The outer shell of a pool robot's hood covers the inner shell and takes the carrying handle. Datum: middle of the body, at the hood's rim; x across, y to the rear, z up. The inner shell is 248 × 382 mm at the rim, with a flat top at z 114. On each side its lower edge, which meets the chassis, rises from the rim in an elliptical arch, 311 mm long about y 0 and up to z 70.5. Four screws come up through that top at x ±50, y −47 and 57. A pump ridge of 45.5 mm radius about z 103 runs lengthwise through the shell. Jets of 58 mm diameter leave at y −132 and 142, z 107. A 46 mm wide latch button comes through the front between z 21 and 48. Hinges sit at the rear rim, x ±74. The handle's two 4.2 mm screws are at x ±70, y 0, and pull with 100 N. Air must escape on immersion. Sun, chlorinated water; 20,000 a year.

Sun and a visible surface call for ASA, and bosses, ribs and windows in one piece call for moulding. The wall is 1.8 mm, and the top lies at z 131, which leaves 17 mm over the inner shell for structure.

The handle's pull must not bend the thin top. From each handle boss two ribs, 12.8 mm deep with the top's wall and 1.4 mm thick, run to the two nearest screw bosses. Half the pull, 50 N over a span of 104 mm, makes 1.3 N·m; even without the top's help a rib sees under 40 MPa, below ASA's yield.

The ridge parts the top along its length, so a strap 20 mm wide and 2.6 mm thick joins the halves over it. Troughs of about 31 mm radius leave the jets free, and the button's window has 0.2 mm of play. The lower edge stops 4.5 mm above the rim and its side arches, with notches at the hinges. Four 4 mm holes vent the top.

The model, in build123d:

```python
"""Hood skin. The hood's rim, z = 0 in the brief, lies at z = 66 here; x and y are the brief's."""

import math
from functools import cache
from build123d import *

DRAFT = 0.75
RIM_Z = 66
BOW_R = 750
ARCH_Z = 60
LEDGE = (156.2, 76.5)
HINGE_X = 74
HINGE_Z = 73
LUG_X = 6.5
LUG_T = 4
HUB_R = 5
HOOD_WALL, SKIN_WALL, SKIN_EDGE = 2, 1.8, 4.5
STEP_DOME = dict(z0=116, z1=180, half=(84, 172), corner=(56, 30), side=(14, 6), end=(100, 1.7), lean=(4, 3))
SKIN_DOME = dict(z0=60, z1=197, half=(126.3, 193.5), corner=(13.2, 58), side=(44, 7.5), end=(116, 2.5), lean=(1.2, 3))
RIDGE_Z, RIDGE_R, OUTLET_Y, OUTLET_Z, OUTLET_R, OUTLET_LEAN = 169, 43.5, 137, 173, 29, 33
PUMP_Y = 5
SKIN_SCREWS = [(sx * 50, PUMP_Y + sy * 52) for sx in (-1, 1) for sy in (-1, 1)]
VENT_D = 4
SKIN_VENT = (66, 40)
HANDLE_SCREW = 70
LATCH_Z = 111
LATCH_T = 2.5
BUTTON_R = 23
SIDES = (-1, 1)
CORNERS = [(sx, sy) for sx in SIDES for sy in SIDES]
CUT = Mode.SUBTRACT


def tan(degrees):
    return math.tan(math.radians(degrees))


def polar(radius, degrees):
    return radius * math.cos(math.radians(degrees)), radius * math.sin(math.radians(degrees))


def outline(*corners):
    """A face on XY through corners (x, y) or (x, y, radius)."""
    points, edges, ends = [Vector(*c[:2]) for c in corners], [], []
    for k, here in enumerate(points):
        radius = corners[k][2] if len(corners[k]) > 2 else 0
        back, on = (points[k - 1] - here).normalized(), (points[(k + 1) % len(points)] - here).normalized()
        half = math.radians(back.get_angle(on)) / 2
        reach = radius / math.tan(half)
        ends.append((here + back * reach, here + on * reach))
        if radius:
            middle = here + (back + on).normalized() * (radius / math.sin(half) - radius)
            edges.append(Edge.make_three_point_arc(ends[k][0], middle, ends[k][1]))
    edges += [Edge.make_line(ends[k - 1][1], ends[k][0]) for k in range(len(points)) if (ends[k - 1][1] - ends[k][0]).length > 1e-6]
    face = Face(Wire(edges))
    return face if face.normal_at().Z > 0 else -face


def oblong(x0, x1, y0, y1, radius=0):
    return outline((x0, y0, radius), (x1, y0, radius), (x1, y1, radius), (x0, y1, radius))


def mirrored(*right):
    """Corners of a shape that is symmetric in x, from those of its right half."""
    return [*right, *((-c[0], *c[1:]) for c in reversed(right))]


def drafted(face, z0, z1, draft=DRAFT):
    """The outline at z0, narrowing by the draft on its way up or down to z1."""
    solid = Solid.extrude_taper(face, (0, 0, abs(z1 - z0)), draft) if draft else Solid.extrude(face, (0, 0, abs(z1 - z0)))
    return Pos(0, 0, z0) * (solid if (z1 - z0) * solid.center().Z > 0 else solid.mirror(Plane.XY))


def block(x0, x1, y0, y1, z0, z1, draft=DRAFT, radius=0):
    return drafted(oblong(x0, x1, y0, y1, radius), z0, z1, draft)


def post(x, y, z0, z1, d, draft=DRAFT):
    """A round boss or core pin, d across at z0 and narrowing toward z1; a negative draft widens it."""
    plane, height = Plane((x, y, z0), (1, 0, 0), (0, 0, z1 - z0)), abs(z1 - z0)
    return Solid.make_cone(d / 2, d / 2 - height * tan(draft), height, plane) if draft else Solid.make_cylinder(d / 2, height, plane)


def pilot(x, y, z0, z1, screw):
    """The cored hole for a tapping screw of that size, with its mouth at z0."""
    return post(x, y, z0, z1, 0.82 * screw, 0.6)


def across(face, x0, x1, draft=0):
    """An outline in (y, z), drawn out along x."""
    return Plane.YZ * drafted(face, x0, x1, draft)


def along(face, y0, y1, draft=0):
    """An outline in (x, z), drawn out along y."""
    return Plane.XZ * drafted(face, -y0, -y1, draft)


def plan(a, b, r, z):
    """The body's plan at height z: straight sides, bowed ends, round corners."""
    x = a - r
    y = b - BOW_R + math.sqrt((BOW_R - r) ** 2 - x * x)
    turn = math.degrees(math.asin(x / (BOW_R - r)))
    quarter = [(x + dx, y + dy) for dx, dy in (polar(r, t) for t in (0, 45 - turn / 2, 90 - turn))]
    edges = []
    for s in SIDES:
        right, left = [(s * u, s * v, z) for u, v in quarter], [(-s * u, s * v, z) for u, v in reversed(quarter)]
        edges += [Edge.make_line((s * a, -s * y, z), right[0]), Edge.make_three_point_arc(*right),
                  Edge.make_three_point_arc(right[2], (0, s * b, z), left[0]), Edge.make_three_point_arc(*left)]
    return Wire(edges)


def dome(z0, z1, half, corner, side, end, lean, wall=0):
    """A loft from the plan at z0 to a flat crown at z1, or the room inside it.
    side, end: how far that shoulder draws in, and how full it is. corner: radius at rim and crown."""
    height, sections = abs(z1 - z0) - wall, []
    for k in range(15):
        h = math.sin(k * math.pi / 28)
        drawn = [1 - math.sqrt(1 - h ** full) for _, full in (side, end)]
        a, b = (w - wall - h * height * tan(t) - (s[0] - wall) * f for w, t, s, f in zip(half, lean, (side, end), drawn))
        sections.append(plan(a, b, corner[0] - wall + (corner[1] - corner[0]) * drawn[1], z0 + math.copysign(h * height, z1 - z0)))
    return Solid.make_loft(sections)


def arch(size, more=0):
    """The side arch as an outline in (y, z)."""
    return Face(Wire([Edge.make_ellipse(size[0] + more, size[1] + more, Plane((0, ARCH_Z, 0)), 0, 180),
                      Edge.make_line((-size[0] - more, ARCH_Z), (size[0] + more, ARCH_Z))]))


def under_rim(size, more=0):
    """All that lies below the line where chassis and hood meet."""
    return block(-200, 200, -260, 260, -40, RIM_Z + more, 0).fuse(across(arch(size, more), -200, 200))


def past_outlet(more):
    """All that lies beyond the inner face of the ridge's front end, moved out by more."""
    return Pos(0, -OUTLET_Y, OUTLET_Z) * Rot(90 - OUTLET_LEAN, 0, 0) * block(-150, 150, -150, 150, more, more + 120, 0)


@cache
def ridge(more):
    """The room for the pump, grown by more."""
    r = RIDGE_R + more
    x, z = polar(r, 2)
    foot = x + (RIDGE_Z + z - 112) * tan(2)
    section = Face(Wire([Edge.make_three_point_arc((x, RIDGE_Z + z), (0, RIDGE_Z + r), (-x, RIDGE_Z + z)),
                         *Wire.make_polygon([(-x, RIDGE_Z + z), (-foot, 112), (foot, 112), (x, RIDGE_Z + z)], close=False).edges()]))
    with BuildPart() as body:
        add(along(section, -200, 200))
        with PolarLocations(0, 2):
            add(past_outlet(more), mode=CUT)
        fillet([e for e in body.edges() if abs(e.center().Y) > 50 and e.center().Z > 120], 3 + more)
        add(block(-60, 60, -166 - more, 166 + more, 110, 230, 2), mode=Mode.INTERSECT)
    return Pos(0, PUMP_Y) * body.part


OUTLETS = [Pos(0, PUMP_Y) * Rot(0, 0, turn) for turn in (0, 180)]


def hinge_notches():
    """Room in the rear edge for each hinge, whose pin the notch shuts in, with a narrower slot above it for the hinge's moving arm."""
    half = LUG_X + LUG_T / 2 + 0.65
    notch = block(-half, half, 170, 210, RIM_Z - 2, HINGE_Z + HUB_R + 0.5, 1.5).fuse(block(-2.8, 2.8, 171, 209, HINGE_Z, HINGE_Z + 12, 1.5))
    return [Pos(s * HINGE_X, 0) * notch for s in SIDES]


def button_window(play):
    """The way for the button through hood or skin, lower by what the button dips when it is pressed."""
    r = BUTTON_R + play
    return along(outline(*mirrored((r, LATCH_Z - r - 1, r - 0.5), (r, LATCH_Z + LATCH_T + play, 0.3))), -170, -215, -0.6)


def scoop(more):
    """The trough in the skin through which the front jet leaves."""
    r = OUTLET_R + 2 + more
    section = outline(*mirrored((r - 0.8, -r, r - 1.5), (r + 1.5, 70)))
    return Pos(0, -OUTLET_Y, OUTLET_Z) * Rot(-3, 0, 0) * along(section, 40, -70)


def skin_vents():
    return [post(s * SKIN_VENT[0], t * SKIN_VENT[1], SKIN_DOME["z1"] - SKIN_WALL, 200, VENT_D, -DRAFT) for s, t in CORNERS]


@cache
def make_hood_skin():
    top = SKIN_DOME["z1"]
    with BuildPart() as room:
        add(dome(**SKIN_DOME, wall=SKIN_WALL))
        with Locations(OUTLETS):
            add(scoop(SKIN_WALL), mode=CUT)
        add([post(x, y, STEP_DOME["z1"], top, 7.2, -DRAFT) for x, y in SKIN_SCREWS], mode=CUT)
        add([post(s * HANDLE_SCREW, 0, top - 13, top, 8.4, -DRAFT) for s in SIDES], mode=CUT)
        # Ribs that carry the handle's pull to the four screws
        for x, y in SKIN_SCREWS:
            start = Vector(math.copysign(HANDLE_SCREW, x), 0)
            run = Vector(x, y) - start
            add(Plane(start, run, (0, 0, 1)) * block(2.5, run.length - 2.2, -0.7, 0.7, top, top - 12.8, 0.6), mode=CUT)
    with BuildPart() as skin:
        add(dome(**SKIN_DOME))
        with Locations(OUTLETS):
            add(scoop(0), mode=CUT)
        add(room.part, mode=CUT)
        add(ridge(HOOD_WALL + 3) & block(-60, 60, -10, 10, top - 1, 230, 3))  # a strap over the ridge
        add([ridge(HOOD_WALL + 0.4), under_rim(LEDGE, SKIN_EDGE), *hinge_notches(), button_window(0.2), *skin_vents()], mode=CUT)
        add([pilot(x, y, STEP_DOME["z1"], top - 1.6, 3.5) for x, y in SKIN_SCREWS], mode=CUT)
        add([pilot(s * HANDLE_SCREW, 0, top, top - 11.5, 4.2) for s in SIDES], mode=CUT)
    return skin.part


result = make_hood_skin()
```
